- Winds two opposed lines in a small robot winch: as one comes in, the other goes out. 18 a year.
- Datum: x along the axis.
- Lines: 0.8 mm braid. One leaves at x -8.25; the other is doubled and leaves at x 6.25 and 11.75. Each needs 130 N and 62 mm of travel either way.
- Drive: a 22-tooth, module 1 pinion, 22 mm away, at x 16.5 to 21.5. 1.15 N m at most. It is pulled out of mesh under load, and the drum then spins free.
- Shaft: 4.99 mm, with a flat at x 0. It only has to follow the drum.
- Walls at x -11.9 and 22. Drag washers 14 mm across, 1.8 mm thick as fitted, press on the second.
- A sleeve round the line bays shares a 20.5 mm bore.
- Lines must be renewable with the drum in place.

The pull sets the diameter. On a 13 mm barrel the line runs at 6.9 mm radius, so 1.15 N m less a tenth for the mesh gives 150 N. The travel is then 1.4 turns each way. Three bays of 4.5 mm between 17 mm flanges keep the strands apart.

Gear and barrel are one piece of 42CrMo4, so the torque never passes through the shaft, and one M3 set screw is enough. The teeth part on their tips under load; they are induction-hardened and tumbled round.

Each line passes a 1.2 mm hole across its bay and is knotted in a 2.4 mm pocket. The hole runs 4.5 mm off the axis, which leaves 1.1 mm of wall between pocket and bore. All three face the same way, so every knot is reached from one side. The doubled line turns back as it leaves its hole, so the sharp lip there is drilled away.

A recess 14.5 mm across and 1.3 mm deep in the gear's face holds the drag washers.

CAD program (build123d, mm):

```python
"""Drum."""

from math import acos, cos, degrees, pi, radians, sin, tan
from build123d import *

CHEEK_X = (22, 27)
MODULE = 1
TEETH = 22
BACKLASH = 0.12
GEAR_X = 16.5
GEAR_W = 5
DRUM_BORE = 5.03
DRUM_RELIEF = (5.5, 6)
DRUM_D, FLANGE_D, DRUM_X, BAYS, BAY_W, SET_SCREW_X = 13, 17, -11.5, (-8.25, 6.25, 11.75), 4.5, 0
ANCHOR_R, LINE_HOLE_D, KNOT_D, KNOT_FLOOR = 4.5, 1.2, 2.4, 1.5  # a hole across each bay, with a pocket for the knot; all three face the same way
OUTLET_AT, OUTLET_DEPTH, DRILL_POINT = 130, 1.8, 118  # a far line turns back as it leaves its hole, so the sharp lip there is drilled away
BRAKE_RECESS_D = 14.5
DRAG_T = 1
SHIM_T = 0.2
WAVE_FITTED = 0.6
ANCHORS = [(x - BAY_W / 2 + KNOT_D / 2 + 0.05, end) for x, end in zip(BAYS, (1, -1, -1))]  # the near line, and the far line's two strands
BRAKE_X = CHEEK_X[0] - SHIM_T - DRAG_T - WAVE_FITTED  # the floor of its recess


def polar(r, angle, centre=(0, 0)):
    return centre[0] + r * cos(radians(angle)), centre[1] + r * sin(radians(angle))


LOW = (Align.CENTER, Align.CENTER, Align.MIN)
HIGH = (Align.CENTER, Align.CENTER, Align.MAX)


def turned(profile):
    """A solid of revolution about z from its (radius, z) corners."""
    with BuildPart() as part:
        with BuildSketch(Plane.XZ):
            Polygon(*profile, align=None)
        revolve(axis=Axis.Z)
    return part.part


def gear_outline():
    """Involute teeth, pressure angle 20 degrees; one tooth stands on +x."""
    pitch_r = MODULE * TEETH / 2
    base_r, tip_r, root_r = pitch_r * cos(radians(20)), pitch_r + MODULE, pitch_r - 1.25 * MODULE

    def half_angle(r):
        roll = acos(min(base_r / r, 1))
        return degrees((pi * MODULE / 2 - BACKLASH) / (2 * pitch_r) + tan(radians(20)) - radians(20) - tan(roll) + roll)

    with BuildSketch() as gear:
        with BuildLine():
            for k in range(TEETH):
                flank = {s: [polar(r, 360 * k / TEETH + s * half_angle(r)) for r in (root_r, base_r, pitch_r, tip_r)] for s in (-1, 1)}
                for points in flank.values():
                    Line(*points[:2])
                    ThreePointArc(*points[1:])
                RadiusArc(flank[1][3], flank[-1][3], tip_r)
                RadiusArc(polar(root_r, 360 * (k + 1) / TEETH - half_angle(root_r)), flank[1][0], root_r)
        make_face()
    return gear.sketch


def drum_profile():
    """(radius, z) from the free end to the gear; z is the winch's x."""
    barrel, flange = DRUM_D / 2, FLANGE_D / 2
    bays = [p for x in BAYS for p in ((flange, x - BAY_W / 2), (barrel, x - BAY_W / 2), (barrel, x + BAY_W / 2), (flange, x + BAY_W / 2))]
    return [(flange, DRUM_X), *bays, (flange, GEAR_X)]


with BuildPart() as drum:
    add(turned([(0, DRUM_X), *drum_profile(), (0, GEAR_X)]))
    extrude(Plane.XY.offset(GEAR_X) * gear_outline(), amount=GEAR_W)
    with Locations(Pos(0, 0, DRUM_X) * Rot(180, 0, 0)):
        CounterSinkHole(DRUM_BORE / 2, DRUM_BORE / 2 + 0.3, None, 90)
    with Locations((0, 0, GEAR_X + GEAR_W)):
        CounterBoreHole(DRUM_RELIEF[0] / 2, BRAKE_RECESS_D / 2, GEAR_X + GEAR_W - BRAKE_X, DRUM_RELIEF[1])
    with Locations(*[Pos(DRUM_D / 2, ANCHOR_R, x) * Rot(0, 90, 0) for x, _ in ANCHORS]):
        CounterBoreHole(LINE_HOLE_D / 2, KNOT_D / 2, DRUM_D / 2 - KNOT_FLOOR, DRUM_D)
    with Locations(*[Rot(0, 0, OUTLET_AT) * Pos(DRUM_D / 2, 0, x) * Rot(0, 90, 0) for x, end in ANCHORS if end < 0]):
        Hole(KNOT_D / 2, OUTLET_DEPTH)
        with Locations((0, 0, -OUTLET_DEPTH)):
            Cone(0, KNOT_D / 2, KNOT_D / 2 / tan(radians(DRILL_POINT / 2)), align=HIGH, mode=Mode.SUBTRACT)
    with Locations(Pos(0, 0, SET_SCREW_X) * Rot(90, 0, 0)):
        Cylinder(1.5, FLANGE_D, align=LOW, mode=Mode.SUBTRACT)  # M3

result = drum.part
```
